- Takes torque from a servo's output to a spring coupling in each leg joint of a walking robot, and carries the moving link's bearing on the way.
- Datum: the face of the servo's output, with heights along the axis.
- The servo has a 24-tooth spline, 6 mm outside, 5.4 mm at the root and 3.5 mm long. An M3 thread runs down its centre.
- A bearing with a 6 mm bore and an 8.2 mm inner ring sits from height 6 to 11.
- The link's hollow spigot surrounds the shaft above the bearing, with a 6.5 mm bore up to height 22.
- The coupling's 6.02 mm bore begins at height 29. Two opposite cone-point screws grip at height 31.5.
- Stall torque is 2.9 N m in both directions, with shocks when a foot strikes.
- 90 a year.

The shaft has to pass through a 6 mm bearing and still leave room for a screw down its middle, so little metal carries the torque. At 5.99 mm outside and 3.2 mm inside, 2.9 N m gives 75 MPa in shear, and the cross hole raises that locally. I choose 42CrMo4, turned and blackened.

A 10 mm hub surrounds the spline socket and leaves about 2 mm of wall. The socket is broached 3.8 mm deep for the 3.5 mm spline, and its countersunk mouth helps the teeth find their place. One long M3 screw draws the shaft onto the servo.

Above the hub, an 8 mm collar supports only the bearing's inner ring. The journal then runs on to height 34.5. A countersunk cross hole at 31.5 takes the cone points. Each carries at least 2.9 / 0.006 = 483 N by form, which reversing loads cannot work loose as they could a friction grip.

The part in CadQuery (millimetres):

```python
"""Joint shaft."""

import math
import cadquery as cq

LEAD_IN = 0.3
SPLINE_D, SPLINE_ROOT, SPLINE_TEETH = 6, 5.4, 24  # 24-tooth servo spline
SPLINE_Z = 12
SOCKET_L, SOCKET_PILOT, SOCKET_PLAY, SOCKET_MOUTH = 3.8, 4.3, 0.04, 6.6
JOURNAL_D = 5.99
COLLAR_D = 8
DRIVE_Z = 18
HUB_D, HUB_END, SHAFT_END, SHAFT_BORE = 10, 17, 46.5, 3.2
COUPLING_Z = 26
SHAFT_SET = (17.5, JOURNAL_D, 3)
SET_HOLE = 1.5


def sin(degrees):
    return math.sin(math.radians(degrees))


def cos(degrees):
    return math.cos(math.radians(degrees))


def cone_seats(body, z, d, mouth):
    """A cross hole along y through a round of diameter d, countersunk at both ends."""
    for plane, side in (("XZ", -1), ("ZX", 1)):
        seat = cq.Workplane(plane, origin=(0, side * d / 2, z))
        body = body.copyWorkplane(seat).cskHole(SET_HOLE, mouth, 90, depth=d / 2)
    return body


def spline_points(play=0):
    radii = ((SPLINE_D + play) / 2, (SPLINE_ROOT + play) / 2)
    return [(radii[k % 2] * cos(180 * k / SPLINE_TEETH), radii[k % 2] * sin(180 * k / SPLINE_TEETH)) for k in range(2 * SPLINE_TEETH)]


def spline_socket(body):
    """The socket for the servo's spline, up from z = 0."""
    spline = cq.Workplane("XY").polyline(spline_points(SOCKET_PLAY)).close().extrude(SOCKET_L)
    pilot = cq.Workplane("XY").circle(SPLINE_ROOT / 2).extrude(SOCKET_PILOT)
    mouth = turned((0, 0), (SOCKET_MOUTH, 0), (SHAFT_BORE, (SOCKET_MOUTH - SHAFT_BORE) / 2), (0, (SOCKET_MOUTH - SHAFT_BORE) / 2))
    return body.cut(spline).cut(pilot).cut(mouth)


def turned(*profile):
    """Revolves (diameter, z) corners about z."""
    return cq.Workplane("XZ").polyline([(d / 2, z) for d, z in profile]).close().revolve(360, (0, 0, 0), (0, 1, 0))


hub, collar, end = HUB_END - SPLINE_Z, DRIVE_Z - SPLINE_Z, SHAFT_END - SPLINE_Z
shaft = turned((SHAFT_BORE, 0), (HUB_D, 0), (HUB_D, hub), (COLLAR_D, hub), (COLLAR_D, collar), (JOURNAL_D, collar), (JOURNAL_D, end - LEAD_IN), (JOURNAL_D - 2 * LEAD_IN, end), (SHAFT_BORE, end))
shaft = spline_socket(shaft)
shaft = cone_seats(shaft, COUPLING_Z + SHAFT_SET[0] - SPLINE_Z, *SHAFT_SET[1:])

result = shaft
```
